- First gear of a push toy's drive: it takes the floor wheels' torque from the axle and turns a pinion. One per toy, 200,000 a year.
- Along the axle, in mm from the toy's middle plane:
  - the axle is a 1.9 square up to 0.1 left, where a 2.6 round shoulder begins;
  - the gearbox has a 4.6 bore from 6.6 to 9 right, to carry this end of the axle. The bore's inner face is a ring 8.4 across.
- Mate: acetal pinion, 11 teeth, module 0.8, 25 degrees, 10.4 between centres, from 6.4 right to 0.6 left. Backlash 0.12.
- Room round the axle: 7.15 radius.
- Torque up to 0.22 Nm either way; about 870 rpm when pushed at 1 m/s. Greased.

The centre distance settles the tooth count: 2 x 10.4 / 0.8 = 26 teeth for the pair, less 11, leaves 15. The tip radius is 6.8 mm, inside the 7.15 mm of room.

At a pitch radius of 6 mm, 0.22 Nm makes a tooth force of 37 N. The teeth run from 6.2 mm right to 0.1 mm left, nearly the pinion's whole width, so each millimetre carries about 6 N.

A square axle would wear a round bearing if it ran there bare. The gear therefore grows a round sleeve, 4.4 mm across, that covers the square and turns in the gearbox's bore. The square hole runs its whole length, 0.04 mm under the axle's size, and the gear sits against the shoulder.

It is moulded in nylon, which runs well against an acetal pinion. A solid gear would shrink unevenly, so a recess leaves a rim of about 1.5 mm under the teeth and a 1.8 mm web.

CAD program (CadQuery, mm):

```python
"""Axle gear. The square drives it, between the axle's shoulder and the gearbox case, in which its sleeve runs."""

import math
import cadquery as cq

DRAFT = math.tan(math.radians(1))
SNUG = 0.04
PRESSURE, BACKLASH, DEDENDUM = math.radians(25), 0.12, 1.25
STAGES = [(0.8, 15, 11, 112), (0.6, 26, 11, 135), (0.6, 28, 11, 140), (0.6, 30, 11, 200)]  # module, wheel, pinion, direction to the next shaft: 22.4 to 1
AXLE_SQUARE = 1.9
SLEEVE_D = 4.4
GEAR_RIM_D = 6.8
GEAR_WEB = 1.8
AXLE_GEAR = (-6.2, 0.1)
CASE_HUB = 9


def polar(centre, radius, angle):
    return centre[0] + radius * math.cos(math.radians(angle)), centre[1] + radius * math.sin(math.radians(angle))


def teeth(plane, stage, pinion):
    """Involute teeth with round roots; at this pressure angle the small pinions need no undercut."""
    module, count = STAGES[stage][0], STAGES[stage][1 + pinion]
    pitch = module * count / 2
    base, root, tip = pitch * math.cos(PRESSURE), pitch - DEDENDUM * module, pitch + module
    involute = lambda r: math.sqrt(max((r / base) ** 2 - 1, 0)) - math.acos(min(base / r, 1))
    half = lambda r: math.degrees((module * math.pi - BACKLASH) / (4 * pitch) + involute(pitch) - involute(r))
    at = lambda r, way, tooth: polar((0, 0), r, 360 * tooth / count + way * half(r))
    foot = root + 0.35 * module
    start = max(base, foot)
    middle = (start + tip) / 2
    outline = plane.moveTo(*at(foot, -1, 0))
    for k in range(count):
        if base > foot:
            outline = outline.lineTo(*at(start, -1, k))
        outline = (
            outline.threePointArc(at(middle, -1, k), at(tip, -1, k))
            .lineTo(*at(tip, 1, k))
            .threePointArc(at(middle, 1, k), at(start, 1, k))
        )
        if base > foot:
            outline = outline.lineTo(*at(foot, 1, k))
        outline = outline.threePointArc(at(root, 0, k + 0.5), at(foot, -1, k + 1))
    return outline.close()


low, high = AXLE_GEAR
recess = high - GEAR_WEB - low

gear = teeth(cq.Workplane("XY", origin=(0, 0, low)), 0, False).extrude(high - low)
gear = gear.cut(
    cq.Workplane(obj=cq.Solid.makeCone(GEAR_RIM_D / 2 + DRAFT * recess, GEAR_RIM_D / 2, recess, cq.Vector(0, 0, low)))
)

sleeve = cq.Workplane("XY", origin=(0, 0, -CASE_HUB)).circle(SLEEVE_D / 2).extrude(high + CASE_HUB)
bar = (
    cq.Workplane("XY", origin=(0, 0, -CASE_HUB))
    .rect(AXLE_SQUARE - SNUG, AXLE_SQUARE - SNUG)
    .extrude(high + CASE_HUB)
)

result = gear.union(sleeve).cut(bar)
```
